Each of a drone's six arms folds by hand at a hinge. You have the fixed half, 900 a year. Datum: the pivot, x outward along the arm, z along the pivot, folding toward +y by up to 102°.

- Inboard: a square tube, 50 mm outside and 46 inside, with its mouth at x -25. It will be drilled to suit.
- Moving half: two cheeks, 28.1 mm over their outer faces, 10 mm radius about the pivot, bored for 10 mm pins. Each cheek springs in by 0.3 mm against a 1 mm friction washer. Its flange starts at x 30.5.
- Lock sleeve: bore 46.2 mm, sliding in from outboard. Its mouth, at x -10, opens to 49 mm in a cone of 20° a side.
- The motor's leads pass through the middle, in a foam bung 37.9 mm across and 8 mm thick at the inboard end.

Locked, it bears at worst 265 N along z, 613 mm out, on four of the arms. On the other two the hinge lies on its side, and it bears 265 N toward -y, 488 mm out. Outdoors, wet.

The lift makes 162 N m at the pivot, and the leads need the middle, so the fork is a hollow body with its metal outside. It is turned and milled from 7075-T6, then hard anodised, because the sleeve slides and tightens on it.

The nose is 46 mm across and rises to 49 mm on a 20° cone, which takes up the sleeve's play. The slot is 29.5 mm wide: 28.1 plus two washers, less the cheeks' spring. It opens toward +y, and the nose is rounded there to 28 mm radius so the flange can roll past. Just inboard of the sleeve, the two lobes alone carry the bending at about 22 MPa. Where the hinge lies on its side, the lift makes 132 N m about z there, and lobes and slot floor together carry it at about 32 MPa, the worst case; the alloy yields at about 500.

Short pins press into 9.97 mm holes in each lobe, leaving the centre free. A 28 mm bore runs through, widened to 38 mm inboard for the bung.

The spigot is 45.7 mm square and 28 mm long, for bonding. Eight M4 threads sit in its corners, clear of the bore. A 2 mm collar stops it at the tube's mouth.

The part in CadQuery (millimetres):

```python
"""Hinge fork."""

from math import radians, tan
import cadquery as cq

TAP_DRILL = {4: 3.3}
RAIL_H = 50
STUB_SIDE = RAIL_H
STUB_MOUTH = -25
SPIGOT_SIDE, SPIGOT_END, SPIGOT_BORE, FORK_BORE = 45.7, -53, 38, 28
FORK_SCREW_OFFSET, SIDE_SCREW_X, TOP_SCREW_X = 17, -44, -32
COLLAR_FACE, SEAT_D, NOSE_END, NOSE_D, NOSE_HOLLOW = -23, 49, 30.5, 46, 11
SEAT_CONE = 20
SLOT_HALF, SLOT_END, SLOT_FLOOR, SLOT_CORNER, NOSE_ROUND, SPIGOT_HOLLOW = 14.75, -22, -10.1, 6.5, 28, 26
PIN_D = 10
PIN_PRESS = 0.03
SLEEVE_START = -10


def rod(x, d, length):
    """A cylinder along X."""
    return cq.Workplane("YZ", origin=(x, 0, 0)).circle(d / 2).extrude(length)


def rounded_block(x, side, length, corner):
    """A square block along X with rounded corners."""
    return cq.Workplane("YZ", origin=(x, 0, 0)).rect(side, side).extrude(length).edges("|X").fillet(corner)


def on_seat(d):
    """The point of the sleeve's cone at a diameter."""
    return d, SLEEVE_START + (SEAT_D - d) / 2 / tan(radians(SEAT_CONE))


FORK_NOSE = [(NOSE_D - 2, NOSE_END), (NOSE_D, NOSE_END - 1), on_seat(NOSE_D), on_seat(SEAT_D), (SEAT_D, COLLAR_FACE)]

fork = (
    cq.Workplane("XY")
    .polyline([(at, d / 2) for d, at in [(0, NOSE_END), *FORK_NOSE, (0, COLLAR_FACE)]])
    .close()
    .revolve(360, (0, 0, 0), (1, 0, 0))
)

# the tongue's flange rolls round this side
nose_centre = (NOSE_END - NOSE_ROUND, 0, 0)
nose_round = (
    cq.Workplane("XY", origin=nose_centre)
    .rect(40, 26, centered=False)
    .extrude(STUB_SIDE, both=True)
    .cut(cq.Workplane("XY", origin=nose_centre).circle(NOSE_ROUND).extrude(STUB_SIDE + 1, both=True))
)
fork = fork.cut(nose_round)

slot = (
    cq.Workplane("XZ", origin=(SLOT_END + 40, SLOT_FLOOR, 0))
    .rect(80, 2 * SLOT_HALF)
    .extrude(-STUB_SIDE)
    .edges("|Y")
    .fillet(SLOT_CORNER)
)
fork = fork.cut(slot)

fork = (
    fork.union(rounded_block(STUB_MOUTH, STUB_SIDE, COLLAR_FACE - STUB_MOUTH, 3))
    .union(rounded_block(SPIGOT_END, SPIGOT_SIDE, STUB_MOUTH - SPIGOT_END, 3.5))
    .faces("<X")
    .edges()
    .chamfer(0.6)
)

fork = (
    fork.cut(rod(NOSE_HOLLOW, SPIGOT_BORE, NOSE_END))
    .cut(rod(SPIGOT_END, SPIGOT_BORE, SPIGOT_HOLLOW))
    .cut(rod(SPIGOT_END, FORK_BORE, 100))
    .cut(cq.Workplane("XY").circle((PIN_D - PIN_PRESS) / 2).extrude(25, both=True))
)

# the fork's screws: four in the sides, then four in top and bottom
for d, depth in [(4, 9.1), (TAP_DRILL[4], 11)]:
    side_holes = (
        cq.Workplane("XZ", origin=(SIDE_SCREW_X, SPIGOT_SIDE / 2, 0))
        .pushPoints([(0, FORK_SCREW_OFFSET), (0, -FORK_SCREW_OFFSET)])
        .circle(d / 2)
        .extrude(depth)
    )
    top_holes = (
        cq.Workplane("XY", origin=(TOP_SCREW_X, 0, SPIGOT_SIDE / 2))
        .pushPoints([(0, FORK_SCREW_OFFSET), (0, -FORK_SCREW_OFFSET)])
        .circle(d / 2)
        .extrude(-depth)
    )
    fork = fork.cut(side_holes).cut(side_holes.mirror("XZ"))
    fork = fork.cut(top_holes).cut(top_holes.mirror("XY"))

result = fork
```
